- Joins the rod eye of a lift cylinder to two lugs on a dredging head.
- Lugs: each 10 mm thick, 34 mm apart inside, 54 over their outer faces, with reamed 25 mm holes.
- Rod eye: 30 mm wide, 25 mm bore, midway between the lugs. It turns about 12 degrees on the pin over the lift's travel.
- Worst load: 27.5 kN across the pin, from 14 MPa on a 50 mm piston.
- The lugs must not be squeezed together when the pin is secured, and one person should be able to fit it from both sides.
- Gritty water; taken out for service.
- 120 a year.

Bending rules here. Half the load acts 14.5 mm off its support: 13,750 × 14.5 = 199,000 N·mm. On a 24.9 mm shank of 1,516 mm³ that is 131 MPa. Mild steel would stand that less than twice over, and the head takes knocks, so the pin is 42CrMo4, turned from bar. Shear is only 28 MPa.

The shank is 55.5 long, 1.5 more than the width over the lugs, and 0.1 under the holes so that it slides in. It then steps down to an M16 thread, 27 long. A washer stops on that step, so that the lock nut can't draw the lugs together. Welded, painted lugs can stand 1 mm or so wider than 54: on a shank of just 54 the washer would land on the lug first, and the nut would pull that 1 mm in. The little end play does no harm. The 1 mm lead-in leaves about 3 mm of step under the washer, so the nut can be tightened against it.

The head is 35 across and 8 thick, with two flats 30 apart. A spanner holds it there while the other hand turns the nut. A relief groove behind the thread lets the nut reach home.

The model, in FreeCAD:

```python
"""Lug pin."""

import FreeCAD as App
import Part
from FreeCAD import Vector

M16_D = 16
M16_PITCH = 2
RUN = 0.1
RELIEF_W = 2.65  # narrower than a washer, which must not drop into it
PIN_D = 25
PIN_HEAD_T = 8
PIN_HEAD_D = 35
PIN_THREAD_L = 27
PIN_HEAD_AF = 30  # a spanner holds the pin by two flats while its lock nut is turned
LUG_PIN_LEAD_IN = 1
LUG_T = 10
LUG_GAP = 34
LUG_PIN_PLAY = 1.5  # welded, painted lugs can stand 1 mm or so wider; the washer must still stop on the shoulder


def half_section(*corners):
    """A face in the YZ plane from (radius, z) corners."""
    points = [Vector(0, r, z) for r, z in corners]
    return Part.Face(Part.makePolygon(points + points[:1]))


grip = LUG_GAP + 2 * LUG_T + LUG_PIN_PLAY
lead = LUG_PIN_LEAD_IN
head_r = PIN_HEAD_D / 2
shank_r = (PIN_D - RUN) / 2
thread_r = M16_D / 2
relief_r = (M16_D - 1.5 * M16_PITCH) / 2
top = grip + PIN_THREAD_L

pin = half_section(
    (0, -PIN_HEAD_T),
    (head_r - 1, -PIN_HEAD_T),
    (head_r, -PIN_HEAD_T + 1),
    (head_r, 0),
    (shank_r, 0),
    (shank_r, grip - lead),
    (shank_r - lead, grip),
    # M16 for a washer and a lock nut
    (relief_r, grip),
    (relief_r, grip + RELIEF_W),
    (thread_r, grip + RELIEF_W),
    (thread_r, top - 1.5),
    (thread_r - 1.5, top),
    (0, top),
).revolve(Vector(0, 0, 0), Vector(0, 0, 1), 360)

for y in (PIN_HEAD_AF / 2, -PIN_HEAD_AF / 2 - PIN_HEAD_D):
    pin = pin.cut(Part.makeBox(PIN_HEAD_D, PIN_HEAD_D, PIN_HEAD_T, Vector(-head_r, y, -PIN_HEAD_T)))

result = pin
Part.show(result)
```
